Two leads are soldered to a high-voltage board and leave through its cover. If someone tugs them, the solder joints must feel nothing. A small piece is wanted that holds them down just outside the cover.
- Leads: 4 mm over their soft insulation, side by side, 12 mm apart; 380 V pulses.
- They lie on a plastic ledge that sticks out 12 mm from the cover's wall and is 36 mm wide. It has two half-round grooves of 1.8 mm radius for them.
- Datum: the middle of the ledge's top. Two M3 threaded inserts, 6 mm deep, lie 13.5 mm to either side of it, in line with the wall. Screws: M3 x 12.
- The insulation must not be cut.
- One piece a year.

Grip without sharp edges is the task, next to live leads, so the clamp is a plain nylon block with no metal of its own but the screws. It is printed from powder, like any single small plastic piece.

Its underside has two half-round grooves of 1.8 mm radius that mirror the ledge's. Together they close to 3.6 mm round a 4 mm lead: a squeeze of a tenth, spread over 10 of the clamp's 11 mm.

The block is 36 mm wide, like the ledge, and 1 mm shorter than it sticks out, so it never jams against the cover's wall. At 6 mm thick, it keeps 4.2 mm above each groove, and an M3 x 12 screw enters its insert by the full 6 mm.

The 3.4 mm screw holes lie outside the leads, with 4 mm of nylon between hole and groove. The upright corners are rounded at 2 mm. The grooves' own edges are rounded at 0.5 mm, at both ends and along the underside, since a tugged lead could be cut on square ones; 10 mm of full grip remains. The rest of the underside's rim is rounded with them.

The edges of the ledge's grooves could cut a lead just as well. The cover's designer is asked to round them at 0.5 mm too, but at 0.4 mm beside the wall, where the step up from the leads' 4.5 mm holes is only 0.45 mm high. Until that is done, the clamp must not be screwed down on the leads.

The part in OpenSCAD (millimetres):

```openscad
// Board clamp. Squeezes the coil's leads on the cover's ledge, so that no pull reaches their solder joints.

$fn = 96;

CLEAR_3 = 3.4;
LEAD_D = 4;
SQUEEZE = 0.9;
COIL_PITCH = 12;
COVER_GAP = 0.5;
LEDGE_SIZE = [12, 36, 9];
LEDGE_PITCH = 27;
CLAMP_T = 5;
CRADLE_SLIT = 1;
EDGE_R = 0.5;  // no square edge may press into the leads' insulation
CORNER_R = 2;

width = LEDGE_SIZE[0] - 2 * COVER_GAP;
height = CLAMP_T + CRADLE_SLIT;
eps = 0.01;


// A corner of the block, with the underside's rim rounded.
module post() {
    rotate_extrude()
        hull() {
            square([CORNER_R - EDGE_R, height]);
            translate([0, EDGE_R]) square([CORNER_R, height - EDGE_R]);
            translate([CORNER_R - EDGE_R, EDGE_R]) circle(EDGE_R);
        }
}

module block() {
    hull()
        for (x = [-1, 1], y = [-1, 1])
            translate([x * (width / 2 - CORNER_R), y * (LEDGE_SIZE[1] / 2 - CORNER_R), 0])
                post();
}

// Section of a groove's lip, as long as the clamp is wide.
module lip() {
    hull()
        for (side = [-1, 1])
            translate([0, side * (width / 2 - EDGE_R)]) circle(EDGE_R);
}

// A groove along x, with its mouth and both ends rounded.
module lead_groove(d, length) {
    lip_r = d / 2 + EDGE_R;  // from the groove's axis to the centre of the rounding
    lip_angle = asin(EDGE_R / lip_r);
    mouth = lip_r * cos(lip_angle);

    rotate([90, 0, 90])
        difference() {
            linear_extrude(length, center = true)
                intersection() {
                    circle(lip_r);
                    square([2 * mouth, 2 * lip_r + 1], center = true);
                }
            // around the groove
            rotate([0, 0, lip_angle])
                rotate_extrude(angle = 180 - 2 * lip_angle)
                    translate([lip_r, 0]) lip();
            // along both sides of its mouth
            for (side = [-1, 1])
                translate([side * mouth, EDGE_R, 0])
                    rotate_extrude()
                        intersection() {
                            lip();
                            translate([0, -width / 2]) square([EDGE_R, width]);
                        }
        }
}


difference() {
    block();
    for (side = [-1, 1]) {
        translate([0, side * COIL_PITCH / 2, 0])
            lead_groove(SQUEEZE * LEAD_D, LEDGE_SIZE[0]);
        translate([0, side * LEDGE_PITCH / 2, -eps])
            cylinder(d = CLEAR_3, h = height + 2 * eps);
    }
}
```
